Design the end piece that lifts balls out of a guide rail's grooves and turns them back into the carriage's steel block. Sizes are (out from the rail's middle, up from its foot); depth is from the block's end.

- Rail 12 × 8; grooves 2.4 wide, with a 1 mm slot to 4.5 out.
- Balls, 2.381 mm: from (6.25, 5.5) to a 2.6 mm return bore at (10.75, 5.5).
- Inner plate, 1.3 thick: covers the face above 8.9, and above 7.5 within 8.5 out. Its half-round guides, radius 1.3, waisted to 0.95 where the balls pass, hang at 8.5 out to 4.4 up.
- Plate and block have 1.6 mm locating holes at (±10.6, 10.6), 1.6 deep in the block.
- M2 screws: (±7.3, 10.2).
- Retaining wires, 0.4 mm: along (±4.78, 5.5), then outward to 11.5 and up 1.8, under a flat seal.
- Grease: 1.2 mm needle at (0, 10.5), feeding both turns.

Room: 27 wide, 3 to 13 up, 5.5 deep. 400,000 a year, to 80 °C.

The ball path, grease channel and wire seats all open toward one face or the other, so the cap can be moulded along the travel in PA6-GF30, which is stiff and wears well in grease.

The ball turn is 2.25 + 1.3 = 3.55 mm deep. Adding a 0.95 mm wall and a 0.4 mm wire groove makes the cap 4.9 mm long.

Solid scoops, 2.1 mm wide, fill most of the rail's grooves. Their points are cut blunt at 0.5 mm, and behind them a 30° ramp lifts the ball. A 0.6 mm nose on each scoop enters the rail's slot and keeps the wire off the balls. The wire grooves are 0.5 mm wide, so the bent ends drop in.

Pegs of 1.45 mm carry four crush ribs, 1.68 mm across, and so centre themselves in the 1.6 mm holes. A 1.4 mm port feeds a channel 1 × 0.6 mm, which the plate covers. Pockets 2 mm deep in the outer face even out the walls, and the rail opening flares to lead the rail in.

CAD program (build123d, mm):

```python
"""End cap."""

from math import radians, sqrt, tan
from build123d import *

RAIL_W, RAIL_H, RAIL_CHAMFER = 12, 8, 0.5
BALL_D = 2.381  # 3/32 inch
BALL_X, BALL_Y = 6.25, 5.5  # centres of the loaded rows, in the rail's grooves
TURN_R, PASSAGE_D, MOUTH_D = 2.25, 2.6, 2.9  # steel and plastic are both chamfered where the passage crosses a joint
TURN_X, RETURN_X = BALL_X + TURN_R, BALL_X + 2 * TURN_R
BLOCK_W = 27
TOP = 13
SCREW_X, SCREW_Y = 7.3, 10.2
SCREW_HOLE = 2.2
CAP_W, CAP_L, CAP_TOP, CAP_BOTTOM = 26.6, 4.9, 12.7, 3.1
SHOULDER, HEEL, BLEND_R, DRAFT = 1.5, 0.7, 0.6, 0.6
PLATE_T = 1.3
PLATE_BOTTOM = 8.9
CAP_PLAY, LEAD_L, LEAD_ANGLE = 0.3, 1, 30  # mouth and scoops lead the rail's end in
SCOOP_D, NOSE_W, RAMP_ANGLE = 2.1, 0.6, 30  # the scoop fills the rail's groove, its nose reaches into the slot
TIP_Z, TIP_W, TIP_ANGLE = 1.3, 0.5, 60  # the scoop's point is cut off blunt; the balls land on the ramp behind it
WEB_BOTTOM = 7.5
NEST_PLAY = 0.05
SEAT_BOTTOM = 3.95  # leaves room for the gate scar on a guide's end
PEG_X = 10.6
PEG_Y = 10.6
PEG_D = 1.45
PEG_L = 1.2
RIB_W, RIB_SPAN = 0.3, 1.68  # four crush ribs centre each peg in plate and block
OIL_Y, OIL_D, OIL_W, OIL_DEPTH, OIL_RING_D = 10.5, 1.4, 1, 0.6, 3.3
POCKETS = [(3.4, OIL_Y, 3.2, 2.2), (10.8, 9.6, 2.4, 3.2)]  # x, y, width, height
POCKET_DEPTH, POCKET_DRAFT, ROOT_R, PEG_LEAD = 2, 3, 0.5, 0.3
WIRE_D, WIRE_X, WIRE_BEND_R, HOOK_X, HOOK_L = 0.4, 4.78, 0.8, 11.5, 1.8
WIRE_GROOVE_W = 0.5  # wider than the wire, so that the cranks drop in
SCREWS = [(side * SCREW_X, SCREW_Y) for side in (-1, 1)]
PEGS = [(side * PEG_X, PEG_Y) for side in (-1, 1)]
RACES = [(side * BALL_X, BALL_Y) for side in (-1, 1)]
TURNS = [(side * TURN_X, BALL_Y) for side in (-1, 1)]
RETURNS = [(side * RETURN_X, BALL_Y) for side in (-1, 1)]
UP = (Align.CENTER, Align.MIN)
STANDING = (Align.CENTER, Align.CENTER, Align.MIN)
HANGING = (Align.CENTER, Align.CENTER, Align.MAX)


def rail_outline(play, heel=RAIL_CHAMFER):
    """The rail without its grooves, grown by the play."""
    with BuildSketch() as outline:
        with Locations((0, RAIL_H / 2)):
            Rectangle(RAIL_W + 2 * play, RAIL_H + 2 * play)
        chamfer(outline.vertices().group_by(Axis.Y)[-1], RAIL_CHAMFER + play * (2 - sqrt(2)))
        chamfer(outline.vertices().group_by(Axis.Y)[0], heel)
    return outline.sketch


def grooves(d):
    """A round-ended notch on each loaded row, open away from the rail."""
    with BuildSketch() as notches, Locations(TURNS):
        SlotCenterToCenter(2 * TURN_R, d)
    return notches.sketch


def slots(width, floor):
    """A square-ended notch on each loaded row, whose floor lies so far from the rail's middle."""
    with BuildSketch() as notches, Locations(RACES):
        Rectangle(2 * (BALL_X - floor), width)
    return notches.sketch


def cap_outline(inset=0):
    with BuildSketch() as outline:
        with Locations((0, CAP_BOTTOM + inset)):
            Rectangle(CAP_W - 2 * inset, CAP_TOP - CAP_BOTTOM - 2 * inset, align=UP)
        chamfer(outline.vertices().group_by(Axis.Y)[-1], SHOULDER)
        chamfer(outline.vertices().group_by(Axis.Y)[0], HEEL)
        fillet(outline.vertices(), BLEND_R)
    return outline.sketch


def rebate(play=0):
    """The part of a cap's inner face that the return plate takes up."""
    with BuildSketch() as area:
        with Locations((0, WEB_BOTTOM - play)):
            Rectangle(2 * TURN_X, TOP - WEB_BOTTOM, align=UP)
        with Locations((0, PLATE_BOTTOM - play)):
            Rectangle(BLOCK_W, TOP - PLATE_BOTTOM, align=UP)
    return area.sketch


def turn_room():
    """The round-edged disc in which the balls turn; it runs out toward the rail as a straight ramp."""
    with BuildPart() as room:
        with BuildSketch() as passage:
            SlotCenterToCenter(2 * TURN_R, PASSAGE_D)
            split(bisect_by=Plane.YZ)
        revolve(axis=-Axis.Y, revolution_arc=180 - RAMP_ANGLE)
        extrude(passage.sketch.rotate(-Axis.Y, 180 - RAMP_ANGLE), TURN_R)
    return room.part


def mouths():
    """Chamfers where the ball turns meet the block."""
    with BuildPart() as cones, Locations(RACES + RETURNS):
        Cone(MOUTH_D / 2, BALL_D / 2, (MOUTH_D - BALL_D) / 2, align=STANDING)
    return cones.part


def scoops():
    """Solid pointed tongues that lift the balls out of the rail's grooves; the wires lie on their noses."""
    with BuildPart() as tongues:
        extrude(grooves(SCOOP_D), CAP_L - LEAD_L)
        extrude(Pos(Z=CAP_L - LEAD_L) * grooves(SCOOP_D), LEAD_L, taper=LEAD_ANGLE)
        with BuildPart() as noses:
            extrude(slots(NOSE_W, WIRE_X + WIRE_D / 2), CAP_L - WIRE_D)
            fillet(noses.edges().filter_by(Axis.Y).group_by(Axis.Z)[-1], WIRE_BEND_R - WIRE_D / 2)
        with BuildSketch(Plane.YZ), Locations(Location((BALL_Y, CAP_L), 180)):
            Trapezoid(TIP_W + 2 * (CAP_L - TIP_Z) / tan(radians(TIP_ANGLE)), CAP_L - TIP_Z, TIP_ANGLE, align=UP)
        extrude(amount=TURN_X, both=True, mode=Mode.INTERSECT)
    return tongues.part


def cap_lead_in():
    with BuildPart() as funnel:
        extrude(Pos(Z=CAP_L - LEAD_L) * rail_outline(CAP_PLAY), LEAD_L, taper=-LEAD_ANGLE)
    return funnel.part


def wire_grooves():
    with BuildPart() as cranked:
        with BuildSketch(Plane.XY.offset(CAP_L)):
            with BuildLine():
                FilletPolyline((WIRE_X, BALL_Y), (HOOK_X, BALL_Y), (HOOK_X, BALL_Y + HOOK_L), radius=WIRE_BEND_R)
                offset(amount=WIRE_GROOVE_W / 2)
            make_face()
            mirror(about=Plane.YZ)
        extrude(amount=-WIRE_D)
    return cranked.part


def peg():
    with BuildPart() as ribbed:
        Cylinder(RIB_SPAN / 2, PLATE_T + PEG_L, align=HANGING)
        chamfer(ribbed.edges().sort_by(Axis.Z)[0], PEG_LEAD)
        with BuildSketch():
            Circle(PEG_D / 2)
            for angle in (45, -45):
                Rectangle(2 * RIB_SPAN, RIB_W, rotation=angle)
        extrude(amount=-PLATE_T - PEG_L, mode=Mode.INTERSECT)
    return ribbed.part


def cap_pockets():
    with BuildPart() as pockets:  # under the seal, to even out the walls
        with BuildSketch(Plane.XY.offset(CAP_L)):
            for x, y, width, height in POCKETS:
                with Locations((-x, y), (x, y)):
                    Rectangle(width, height)
        extrude(amount=-POCKET_DEPTH, taper=POCKET_DRAFT)
        fillet(pockets.edges() - pockets.edges().group_by(Axis.Z)[-1], ROOT_R)
    return pockets.part


with BuildPart() as cap:
    extrude(cap_outline(), CAP_L)
    draft(cap.faces().filter_by(Axis.Z, reverse=True), Plane.XY.offset(PLATE_T), -DRAFT)
    extrude(Pos(Z=CAP_L - LEAD_L) * rail_outline(CAP_PLAY), -CAP_L, taper=-DRAFT, mode=Mode.SUBTRACT)
    add(cap_lead_in(), mode=Mode.SUBTRACT)
    add(scoops())
    extrude(rebate(NEST_PLAY), PLATE_T, mode=Mode.SUBTRACT)
    with Locations((0, BALL_Y)), PolarLocations(TURN_X, 2):  # ball turns
        add(turn_room(), mode=Mode.SUBTRACT)
    add(mouths(), mode=Mode.SUBTRACT)
    with BuildSketch(Plane.ZX.offset(SEAT_BOTTOM)), Locations((0, -TURN_X), (0, TURN_X)):  # seats of the guides
        Circle(PLATE_T + NEST_PLAY)
    extrude(amount=PLATE_BOTTOM - SEAT_BOTTOM, mode=Mode.SUBTRACT)
    with BuildSketch(Plane.XY.offset(PLATE_T)):  # oil channel, round the screws and down to both turns
        with Locations((0, OIL_Y)):
            Rectangle(2 * SCREW_X, OIL_W)
        with Locations(SCREWS):
            Circle(OIL_RING_D / 2)
        with Locations(TURNS):
            Rectangle(OIL_W, SCREW_Y - BALL_Y, align=UP)
    extrude(amount=OIL_DEPTH, both=True, mode=Mode.SUBTRACT)
    add([cap_pockets(), wire_grooves()], mode=Mode.SUBTRACT)
    with Locations(SCREWS):
        Hole(SCREW_HOLE / 2)
    with Locations((0, OIL_Y)):
        Hole(OIL_D / 2)
    with Locations((0, 0, PLATE_T)), Locations(PEGS):  # pegs line up cap, plate and block
        add(peg())

result = cap.part
```
